We need 200,000 a year of the magnetic core that sends a proximity switch's 440 kHz field forwards and keeps it from spreading sideways or back. With its front face as datum, it stands on the flat floor of a plastic cap with a 7.55 mm bore and a 0.2 mm corner radius, and holds a coil 5.5 mm outside, 3.2 mm inside and 2.6 mm long, whose two ends leave to the rear 2.5 mm off the axis, 0.6 mm apart. A 1.35 mm peg on the axis enters from behind up to 0.8 mm from the front face, a foam ring 4.5 mm across presses on the back, the next hard part stands at 4.6 mm with at least 0.8 mm of foam before it, and liquid resin must reach the coil.

A post, a floor and a skirt round the coil leave the field only the front to escape by. MnZn ferrite carries it with little loss. The shape is pressed along the axis and fired, so every opening runs along the axis.

The outside is 7.35 mm, 0.1 mm clear of the cap all round, and 3.6 mm high. The groove runs from 3.0 to 5.8 mm diameter and is 2.8 mm deep: 0.1 mm clear inside the coil, 0.15 mm outside and 0.2 mm in length. That leaves a 0.8 mm floor.

Two slots 1.6 mm wide start 1.8 mm off the axis and cut through floor and skirt. The coil's ends leave by one, and resin enters by both. The 1.5 mm hole lets the peg slide. Outer edges have 0.2 mm chamfers, which clear the cap's corner radius.

The model, in build123d:

```python
"""Pot core."""

from build123d import *

ROOT_R = 0.2  # chamfer of the outer edges, and corner radius of the slots
CORE_D, CORE_H, CORE_HOLE = 7.35, 3.6, 1.5
GROOVE_D, POST_D, GROOVE_DEPTH = 5.8, 3, 2.8
CORE_SLOT_W, CORE_SLOT_R = 1.6, 1.8
ON_BASE = (Align.CENTER, Align.CENTER, Align.MIN)

with BuildPart() as core:
    Cylinder(CORE_D / 2, CORE_H, align=ON_BASE)
    chamfer(core.faces().filter_by(Axis.Z).edges(), ROOT_R)
    Hole(CORE_HOLE / 2)
    with BuildSketch(), PolarLocations(CORE_SLOT_R, 2, 90):  # ways for the coil's ends and the resin
        RectangleRounded(CORE_D, CORE_SLOT_W, ROOT_R, align=(Align.MIN, Align.CENTER))
    extrude(amount=CORE_H, mode=Mode.SUBTRACT)
    with BuildSketch():
        Circle(GROOVE_D / 2)
        Circle(POST_D / 2, mode=Mode.SUBTRACT)
    extrude(amount=GROOVE_DEPTH, mode=Mode.SUBTRACT)

result = core.part
```
